A cast epoxy post, 128 mm long with a foot 86 mm across, holds a live contact in a 12 kV switch. This piece is cast into the middle of the foot and gives the post its main fixing thread. Measured from the foot's face, an M16 bolt enters 22.5 mm, through a 17.5 mm hole in a 4 mm steel rail. Two smaller threaded bodies, 14 mm across, lie 30 mm to either side of its axis. Live metal starts 88 mm in from the face, and at least 40 mm of resin must stay before it. In a short circuit the post is bent by up to 270 Nm at its foot, which pulls on the bolt with about 6.3 kN. The yearly need is 6,000.

The thread must hold 6.3 kN in a material that can't carry a thread itself, and the resin must keep its grip on the piece. I turn it from brass bar, which cuts fast at 6,000 a year and doesn't rust in the thread.

At 28 mm diameter and 40 long it has some 3,500 mm2 of side, so the pull puts 1.8 MPa on the resin. A knurl and a waist, 1 mm deep and 4.5 long near the inner end, keep it from turning or drawing out. This size leaves 48 mm of resin before the live metal, and 9 mm to each neighbour.

The M16 thread is 27 mm deep, more than the bolt reaches, and drilled 6 deeper for the tap. The hole stays blind, so resin can't enter from behind.

CAD program (FreeCAD, mm):

```python
"""Base insert."""

import FreeCAD as App
import Part
from FreeCAD import Vector
from math import radians, tan

BASE_INSERT = (16, 28, 40, 27)
WAIST, WAIST_DEPTH = 4.5, 1
COARSE = {8: 1.25, 10: 1.5, 12: 1.75, 16: 2}


def ring(outside, bore, length):
    return Part.makeCylinder(outside / 2, length).cut(Part.makeCylinder(bore / 2, length))


def blind_thread(thread, depth):
    """The room of a tapped hole, drilled three pitches deeper."""
    r, drilled = round(thread - COARSE[thread], 1) / 2, depth + 3 * COARSE[thread]
    tip = r * tan(radians(31))
    point = Part.makeCone(0, r, tip, Vector(0, 0, -drilled - tip))
    drill = Part.makeCylinder(r, drilled, Vector(0, 0, -drilled))
    tapped = Part.makeCylinder(thread / 2, depth, Vector(0, 0, -depth))
    return drill.multiFuse([point, tapped]).removeSplitter()


def insert_body(thread, d, length, depth):
    """Knurled, with a waist that anchors it in the resin."""
    body = Part.makeCylinder(d / 2, length, Vector(0, 0, -length))
    waist = ring(d, d - 2 * WAIST_DEPTH, WAIST)
    return body.cut(waist.translated(Vector(0, 0, WAIST - length)))


def threaded_insert(thread, d, length, depth):
    body = insert_body(thread, d, length, depth)
    return body.cut(blind_thread(thread, depth)).removeSplitter()


result = threaded_insert(*BASE_INSERT)
Part.show(result)
```
